This is the dark face of a cube-shaped outdoor robot: it hides the electronics, yet a depth camera, two infrared range sensors and two radio antennas must work through it. Heights are from the ground. The cube is 560 mm wide with upright corners of 40 mm radius. The window's back follows that surface, covers an opening 484 mm wide from 378 to 576 mm, and should be seen from the sides too; the lid begins at 624 mm. Behind the window the shell is recessed 3 mm, so that the two don't touch. Two lit lenses, 74.8 mm wide and 136.8 mm high, sit in it 210 mm apart, centred at 486 mm. Behind it, two flat strips 478 mm long and 15 mm wide, with their outer edges at 383 and 573 mm, stand 2.3 mm back to carry it. Fifty a year have to survive knocks, sun and frost.

The material must look black, pass infrared and radio, and not shatter. Smoked polycarbonate does all that, and in a UV-protected grade it also stands the sun; metal would blind the antennas, and acrylic cracks more easily when knocked.

I cut it from 2 mm sheet with a router, for a laser chars polycarbonate, and drape both corners hot over a form. Fifty a year need only that form. The inner bend radius is 40 mm, to match the cube.

The window runs from 354 to 617 mm high, so it overlaps the opening by 24 mm below and 41 mm above. It wraps 88 mm back along each side, where its ends taper slightly.

Two eye openings, 75 by 137 mm, leave 0.1 mm round the lenses for cement. There are no screw holes: foam tape on the two strips fills the 2.3 mm gap, spreads the load and lets the plastic move with heat. A repair has to cut the tape with a wire.

CAD program (CadQuery, mm):

```python
"""Face window. Smoked: black to the eye, clear to the camera's infrared."""

import cadquery as cq

SIDES = (1, -1)  # left, right
BODY_W, BODY_L, BODY_R = 560, 626, 40
FACE_Z0, FACE_Z1, FACE_END_Y = 354, 617, -225
FACE_TAPER_L, FACE_TAPER_H = 29, 7
FACE_T, FACE_PROUD = 2, 2
EYE_W, EYE_H, EYE_PITCH, EYE_Z = 75, 137, 210, 486
EYE_SIDE_R, EYE_END_R, EYE_CORNER_R = 250, 60, 28
FACE_Y = -BODY_L / 2 - FACE_PROUD


def face_outline():
    """The face seen from the side, run on past the front."""
    ahead, knee = FACE_Y - 10, FACE_END_Y - FACE_TAPER_L
    return cq.Workplane("YZ").polyline([
        (ahead, FACE_Z0),
        (knee, FACE_Z0),
        (FACE_END_Y, FACE_Z0 + FACE_TAPER_H),
        (FACE_END_Y, FACE_Z1 - FACE_TAPER_H),
        (knee, FACE_Z1),
        (ahead, FACE_Z1),
    ]).close()


def body(inset):
    return (
        cq.Workplane("XY")
        .box(BODY_W - 2 * inset, BODY_L - 2 * inset, FACE_Z1 + 1, centered=(True, True, False))
        .edges("|Z")
        .fillet(BODY_R - inset)
    )


def eye():
    front = cq.Workplane("XZ", origin=(0, FACE_Y + 10, EYE_Z))
    side = front.center(EYE_SIDE_R - EYE_W / 2, 0).circle(EYE_SIDE_R).extrude(20)
    return (
        front.slot2D(EYE_H, 2 * EYE_END_R, 90)
        .extrude(20)
        .intersect(side)
        .intersect(side.mirror("YZ"))
        .edges("|Y")
        .fillet(EYE_CORNER_R)
    )


face = (
    body(-FACE_PROUD)
    .cut(body(FACE_T - FACE_PROUD))
    .intersect(face_outline().extrude(BODY_W, both=True))
)
for side in SIDES:
    face = face.cut(eye().translate((side * EYE_PITCH / 2, 0, 0)))

result = face
```
